A spring-loaded pin locks a tilting table by entering one of a row of holes in a fixed steel plate. The user pulls a knob to free it.

Distances run outward from the plate's face:

- Plate: reamed 6 mm holes. A cover strip, 1.5 mm thick, has 6.4 mm holes.
- Guide on the lever: 10 mm bore from 14.5 to 38.5 mm; then 8 mm for the spring to 51.5 mm, and 5.2 mm to 54.5 mm.
- Spring: 7.5 mm outside, 0.8 mm wire, 22 mm long when the pin is home. It pushes the pin inward with 9 to 23 N.
- Knob: from 54.5 to 70.5 mm, 5 mm bore, with a 2 mm cross hole at 58 mm. It rests on the guide when home.
- Travel: 9 mm, ended inside the guide.

The lock holds 965 N across the pin. It is dropped into holes many times a day, in grinding dust. 400 a year.

965 N act inside the plate, while the guide begins 14.5 mm away, so the pin bends. The tip is 5.95 mm wide and enters the plate by 5.5 mm. At its root the stress is about 270 MPa, and in the 9.96 mm body at the guide's mouth about 170 MPa. Constant sliding and knocking also call for a hard surface, so I use 42CrMo4, turned, hardened to 45 HRC, and ground where it fits.

The tip is 8.5 mm long with a 1 mm chamfer that finds the hole, and a 0.5 mm radius at its root. The body runs from 3 to 29.5 mm, so 15 mm of it stay guided when home. Its rear shoulder carries the spring and meets the step in the guide after 9 mm, when the tip is 2 mm clear of the cover strip.

The 4.96 mm stem passes through the spring to the knob and ends just inside it. A 2 mm cross hole, 63.5 mm from the tip, takes the knob's pin.

The model, in FreeCAD:

```python
"""Index pin. z = 0 is the tip, 5.5 mm inside the plate's face when home; z runs outward to the knob.

PIN_TIP_X and ARM_X count from the machine's middle, where the plate's face lies at 161.5.
"""

import FreeCAD as App
import Part
from FreeCAD import Vector

ARM_T = 8
ARM_X = 176
ARM_FACE = ARM_X + ARM_T
SLEEVE_L = 32
PIN_TIP_X, PIN_TIP_L, PIN_TIP_D, PIN_BODY_L, PIN_L = 156, 8.5, 5.95, 26.5, 74
GUIDE_D = 10
STEM_D = 5
PIN_PLAY = 0.04
KNOB_NECK = 7
KNOB_PIN_D = 2
KNOB_X = ARM_FACE + SLEEVE_L


def section(*corners):
    """The half section of a round piece, with corners as diameter and z.

    A third number at a corner is its chamfer or, if negative, its radius. Such corners are square.
    """
    points = [Vector(c[0] / 2, 0, c[1]) for c in corners]
    edges = []
    start = points[0]
    for i in range(1, len(corners)):
        p = points[i]
        if len(corners[i]) == 2:
            edges.append(Part.LineSegment(start, p).toShape())
            start = p
            continue
        size = corners[i][2]
        before = p + (points[i - 1] - p).normalize() * abs(size)
        after = p + (points[(i + 1) % len(points)] - p).normalize() * abs(size)
        edges.append(Part.LineSegment(start, before).toShape())
        if size > 0:
            edges.append(Part.LineSegment(before, after).toShape())
        else:
            centre = before + after - p
            middle = centre + (p - centre).normalize() * -size
            edges.append(Part.Arc(before, middle, after).toShape())
        start = after
    edges.append(Part.LineSegment(start, points[0]).toShape())
    return Part.Face(Part.Wire(edges))


body, stem, heel = GUIDE_D - PIN_PLAY, STEM_D - 0.04, PIN_TIP_L + PIN_BODY_L
pin = section((0, 0), (PIN_TIP_D, 0, 1), (PIN_TIP_D, PIN_TIP_L, -0.5), (body, PIN_TIP_L, 1), (body, heel, 0.3),
              (stem, heel, -0.5), (stem, PIN_L, 0.5), (0, PIN_L)).revolve(Vector(0, 0, 0), Vector(0, 0, 1), 360)
hole = Part.makeCylinder(KNOB_PIN_D / 2, GUIDE_D,
                         Vector(-GUIDE_D / 2, 0, KNOB_X + KNOB_NECK / 2 - PIN_TIP_X), Vector(1, 0, 0))

result = pin.cut(hole)
Part.show(result)
```
